During first flights, four floor tethers hold the hover craft down. Each hooks into an M16 eye bolt under a frame tube. Design the piece that takes the eye and passes the pull into the tube.

The tube is 6061 aluminium, 40 mm wide, 120 mm deep, with 2 mm walls, and lies level. The eye points straight down on its centre line. It has a 27 mm threaded shank and a collar 35 mm across, and its ring's centre hangs 30 mm below the collar's seat. The seat may lie up to 15 mm below the tube.

An absorber limits the pull to 4 kN. The tether may lean 45 degrees any way. Twelve a year, for dry use.

A leaning tether tries to tip the eye, and one 2 mm wall would not resist that. I therefore run a stem right through the tube and weld it to both walls, 118 mm apart. At 45 degrees the side pull is 2.8 kN. When the tether leans across the ring, before the eye has turned to it, this pull acts at the ring's lowest point, about 60 mm below the lower wall, so the upper wall holds 2.8 × 60 / 118 = 1.4 kN.

The bush takes that pull, though with little to spare: at the lower wall 2.8 kN × 60 mm = 168 N m bends the stem, which makes 89 MPa round the 16 mm thread, and the downward pull adds 7, while welded 6061 yields at about 110 MPa. But a rigid eye bolt must not be pulled across its ring, and it cannot turn to follow the tether. I therefore ask the eye's designer for a swivelling M16 eye that is rated for 4 kN at any lean, with a shank of 27 to 30 mm, a foot no wider than the 36 mm seat and a ring whose centre hangs no lower than 30 mm and its lowest point no lower than the rigid eye's. The bush is tapped and faced for it. Until all four are fitted, the craft must not fly on its tethers.

The material is 6061-T6, which welds to the tube. The stem is 27.8 mm in diameter for a 28 mm hole and stands 4 mm above the tube to give the weld an edge. Below, a head 36 mm across and 10 mm thick gives the eye's collar a full seat.

The M16 thread is 32 mm deep for a shank of 27 to 30 mm, with its core hole drilled right through. It is turned in two chuckings, and the thread is cut from the seat side, so that it stands square to it.

The model, in build123d:

```python
"""Tether bush."""

from functools import cache
from build123d import *

Z = Vector(0, 0, 1)
PITCH = {3: 0.5, 4: 0.7, 5: 0.8, 6: 1, 8: 1.25, 10: 1.5, 12: 1.5, 16: 2}
WELD_GAP = 0.2
EYE_BUSH = (28, 134)
EYE_SEAT = (36, 10)
EYE_TAP = 32  # for a swivelling eye with a shank of 27 to 30; a rigid one must not be pulled across its ring


def drilled(holes):
    """Cuts holes (mouth, way, diameter, depth) in the part that is being built."""
    for at, along, d, depth in holes:
        add(Solid.make_cylinder(d / 2, depth, Plane(at, z_dir=along)), mode=Mode.SUBTRACT)


EYE_BUSH_OUTSIDE = [(EYE_BUSH[0] - 2, EYE_BUSH[1]), (EYE_BUSH[0] - WELD_GAP, EYE_BUSH[1] - 1), (EYE_BUSH[0] - WELD_GAP, EYE_SEAT[1]), EYE_SEAT]


@cache
def make_tether_bush():
    """The eye seats on z = 0; the stem is welded into the tube's lower and upper walls."""
    with BuildPart() as bush:
        add(turned((0, EYE_BUSH[1]), *EYE_BUSH_OUTSIDE, (EYE_SEAT[0], 0), (0, 0)))
        drilled(tapped((0, 0, 0), Z, 16, (EYE_TAP, EYE_BUSH[1])))
    return bush.part


def turned(*corners):
    """A piece turned about z from the (diameter, z) corners of its section."""
    with BuildPart() as piece:
        with BuildSketch(Plane.XZ):
            with BuildLine():
                Polyline(*((d / 2, z) for d, z in corners), close=True)
            make_face()
        revolve(axis=Axis.Z)
    return piece.part


def tapped(at, along, d, depths):
    return [(at, along, d, depths[0]), (at, along, d - PITCH[d], depths[1])]


result = make_tether_bush()
```
